- Grille over the cooling inlet on the left side of a robot's chest; a 50 mm fan draws air in behind it.
- Datum: centre of the 44 mm round opening in the chest's curved side.
- A vertical seam between front and rear cover runs through this centre. The rear cover must still come off backward with the grille in place, so only the front cover may hold it.
- A screw of the front cover, head 5.7 mm, sits 8 mm forward and 33 mm below the centre and must stay reachable. The cover can shift 0.5 mm each way on it.
- Fingers must not get in.
- Painted to match the covers. Make 150 a year.

The grille lies on a curved surface and bridges a seam, so it is a thin shaped plate, 64 × 90 mm, that follows the chest as far as the seam. It is glued to the front cover only, so that the rear cover can slide out from under it. The chest is widest at the seam and falls in about 0.9 mm by the grille's rear edge, 25 mm further back. A grille that followed it there, over the 0.1 mm gap that the glue needs, would catch the rear cover's front edge by some 0.8 mm. So behind the seam the grille runs straight back, 0.5 mm clear of the rear cover at the seam and about 1.4 mm at the grille's rear edge. It is 1.9 mm thick there and 2.3 mm in front of the seam, so that its outside has no step.

Five slots, 4 mm wide and 32 mm long, all lie within the 44 mm opening. Their width keeps fingers out. Together they open about 620 mm², some 40 % of the hole behind them, so the airflow has to be measured. A hole is there to let the cover's screw through, head and all, without lifting the grille. With the cover 0.5 mm off centre the head needs 6.7 mm, so 6.4 mm would be too tight, and the hole is 7.5 mm wide.

Sintered nylon gives the curve and the slots directly and needs no tool, which suits 150 a year. It is then painted.

The part in CadQuery (millimetres):

```python
"""Left vent.

Drawn in the robot's place: x to its left, y to its back, z up from the floor. The centre of the round opening is at y = -12, z = 1202.
"""

import math
import cadquery as cq

SHOULDER_Y = -12
TORSO_ROWS = [(912, -44, 44, -74, 30, 3, 3), (940, -70, 70, -90, 60, 3, 3), (1000, -108, 108, -102, 84, 2.7, 3.3), (1060, -126, 126, -113, 92, 2.7, 3.6), (1150, -135, 135, -123, 99, 2.9, 3.6), (1250, -138, 138, -125, 101, 3.1, 3.6), (1330, -140, 140, -121, 97, 3.3, 3.4), (1375, -138, 138, -112, 88, 3.3, 3.3), (1402, -128, 128, -92, 68, 3.3, 3.2), (1420, -103, 103, -64, 40, 3, 3)]
TORSO_DRAFT = 0.035
FAN_Y = -20
FAN_Z = 1202
WELL_D = 7.5  # passes a screw head of 5.7 with the cover 0.5 off centre
GLUE_LINE = 0.1
SEAM = 0.8  # between front and rear cover
REAR_GAP, PROUD = 0.5, 2.4  # from the chest at the seam: to the grille's underside over the rear cover, and to its outside
CHEST_POSTS = [(FAN_Y, FAN_Z - 33)]
PARTING_Y = SHOULDER_Y


def section(z, x0, x1, y0, y1, front, back, draft=0, count=28):
    """The closed outline at height z. Fullness: 2 an ellipse, 3 full, 6 nearly square."""
    points = []
    for k in range(count):
        angle = math.radians(90 + (k + 1.5) * 360 / count)
        c, s = math.cos(angle), math.sin(angle)
        n = front if s < 0 else back
        r = (abs(c) ** n + abs(s) ** n) ** (-1 / n)
        x = (x0 + x1 + (x1 - x0) * r * c * (1 - draft * abs(r * s))) / 2
        y = (y0 + y1 + (y1 - y0) * r * s) / 2
        points.append(cq.Vector(x, y, z))
    edge = cq.Edge.makeSpline(points, periodic=True, parameters=list(range(count + 1)))
    return cq.Wire.assembleEdges([edge])


def even(rows, step):
    """Rows at even steps, on curves that pass through the given ones and never overshoot them."""
    steps = [math.hypot(b[0] - a[0], max(abs(v - u) for u, v in zip(a[1:5], b[1:5]))) for a, b in zip(rows, rows[1:])]
    rates = [[(v - u) / h for u, v in zip(a, b)] for a, b, h in zip(rows, rows[1:], steps)]
    slopes = [rates[0], *([2 * p * q / (p + q) if p * q > 0 else 0 for p, q in zip(a, b)] for a, b in zip(rates, rates[1:])), rates[-1]]
    run, out = [0], []
    for h in steps:
        run.append(run[-1] + h)
    count = min(max(round(run[-1] / step), 12), 36)
    for i in range(count):
        s = i * run[-1] / (count - 1)
        k = min(sum(u <= s for u in run), len(steps)) - 1
        t, h = (s - run[k]) / steps[k], steps[k]
        out.append([(1 + 2 * t) * (1 - t) ** 2 * a + t * (1 - t) ** 2 * h * p + t * t * (3 - 2 * t) * b + t * t * (t - 1) * h * q for a, b, p, q in zip(rows[k], rows[k + 1], slopes[k], slopes[k + 1])])
    return out


def torso(wall, step=16):
    """The solid that lies wall under the torso's outer face."""
    last = len(TORSO_ROWS) - 1
    rows = []
    for k, r in enumerate(TORSO_ROWS):
        a, b = TORSO_ROWS[max(k - 1, 0)], TORSO_ROWS[min(k + 1, last)]
        sides = [r[i] + wall * math.hypot(1, (b[i] - a[i]) / (b[0] - a[0])) * (1 if i % 2 else -1) for i in range(1, 5)]
        rows.append((r[0], *sides, *r[5:]))
    # a room runs past an open end
    rows[0] = (rows[0][0] - wall / 10, *rows[0][1:])
    rows[-1] = (rows[-1][0] + wall / 10, *rows[-1][1:])
    return cq.Workplane(obj=cq.Solid.makeLoft([section(*row, draft=TORSO_DRAFT) for row in even(rows, step)]))


def block(y0, y1, z0, z1):
    """A box over the torso's left side."""
    return cq.Workplane("YZ", origin=(100, (y0 + y1) / 2, (z0 + z1) / 2)).rect(y1 - y0, z1 - z0).extrude(50)


def run_back(body):
    """The body's rear face, swept straight back."""
    return cq.Workplane(obj=cq.Solid.extrudeLinear(body.faces(">Y").val(), cq.Vector(0, 40, 0)))


def make_left_vent():
    """Behind the seam it runs straight back, so that the rear cover can slide out from under it."""
    y0, z0, z1 = FAN_Y - 31, FAN_Z - 45, FAN_Z + 45
    front = block(y0 - 1, PARTING_Y, z0 - 1, z1 + 1)
    glued = block(y0 - 2, PARTING_Y - SEAM / 2, z0 - 2, z1 + 2)

    vent = front.intersect(torso(-PROUD)).cut(torso(-GLUE_LINE))
    vent = vent.union(run_back(vent))
    vent = vent.cut(run_back(glued.intersect(torso(-REAR_GAP))))  # the rear cover's way out
    vent = vent.intersect(block(y0, FAN_Y + 33, z0, z1).edges("|X").fillet(14))

    slots = (
        cq.Workplane("YZ", origin=(100, PARTING_Y, FAN_Z))
        .rarray(1, 7, 1, 5)
        .slot2D(28 + 4, 4)
        .extrude(50)
    )
    wells = cq.Workplane("YZ", origin=(100, 0, 0)).pushPoints(CHEST_POSTS).circle(WELL_D / 2).extrude(50)
    return vent.cut(slots).cut(wells)


result = make_left_vent()
```
